- Mounted on a motor shaft below a sealed tank of non-magnetic stainless steel, this piece carries two magnets that drag a stirrer round through the tank's floor.
- Datum: the tank's underside, on the motor's axis.
- The stirrer's magnets circle 13 mm from the axis, opposite each other. The drive magnets are 12 mm in diameter and 6 thick. They should run close to the tank without touching it.
- The shaft is 8 mm in diameter and ends 6 mm below the datum. From there down to 22 mm it has a flat, 0.5 mm deep. The motor's face is at 28 mm.
- Motor and disc are fitted together from below, through a 47 mm hole.
- Torque up to 1.2 N m at 120 rpm; up to 70 °C.
- 400 are made each year.

The magnets have to sit opposite the stirrer's, so their pockets are 13 mm from the axis. A diameter of 44 mm leaves 2.95 mm of metal outside each pocket, the same as between pocket and bore, and passes the 47 mm hole with 1.5 mm all round.

It is turned from aluminium. Steel round the pockets would draw off part of the field that should reach the stirrer.

The pockets are 6 mm deep, so the magnets lie flush with the top. They are 12.1 mm wide, which leaves a film's room for glue. The glue is needed because the stirrer pulls the magnets upward, out of their pockets.

The shaft stops 6 mm short of the tank. With its top 1.5 mm below the tank, the 18 mm long disc still has 13.5 mm on the shaft. An M4 set screw 12 mm below the top bears on the flat, so the disc can't slip round. It sits a quarter turn from the magnets.

CAD program (FreeCAD, mm):

```python
"""Magnet disc. Its top face is at z = 0, 1.5 mm below the tank's underside."""

import FreeCAD as App
import Part
from FreeCAD import Vector

DISC_D = 44
DISC_T = 18
DRIVE_MAGNET = (12, 6)
MAGNET_R = 13
SHAFT_D = 8
PY = Vector(0, 1, 0)

STIRRER_MAGNETS = [Vector(MAGNET_R, 0, 0), Vector(-MAGNET_R, 0, 0)]

DISC_SCREW = Vector(0, 0, -12)

disc = Part.makeCylinder(DISC_D / 2, DISC_T, Vector(0, 0, -DISC_T))

# The shaft bore runs past both faces
cuts = [Part.makeCylinder(SHAFT_D / 2, DISC_T + 2, Vector(0, 0, -DISC_T - 1))]

for place in STIRRER_MAGNETS:
    floor = place - Vector(0, 0, DRIVE_MAGNET[1])
    cuts.append(Part.makeCylinder((DRIVE_MAGNET[0] + 0.1) / 2, DRIVE_MAGNET[1], floor))

# The screw hole runs from the shaft bore out through the rim
cuts.append(Part.makeCylinder(4 / 2, DISC_D / 2 + 1, DISC_SCREW, PY))

for tool in cuts:
    disc = disc.cut(tool)

result = disc
Part.show(result)
```
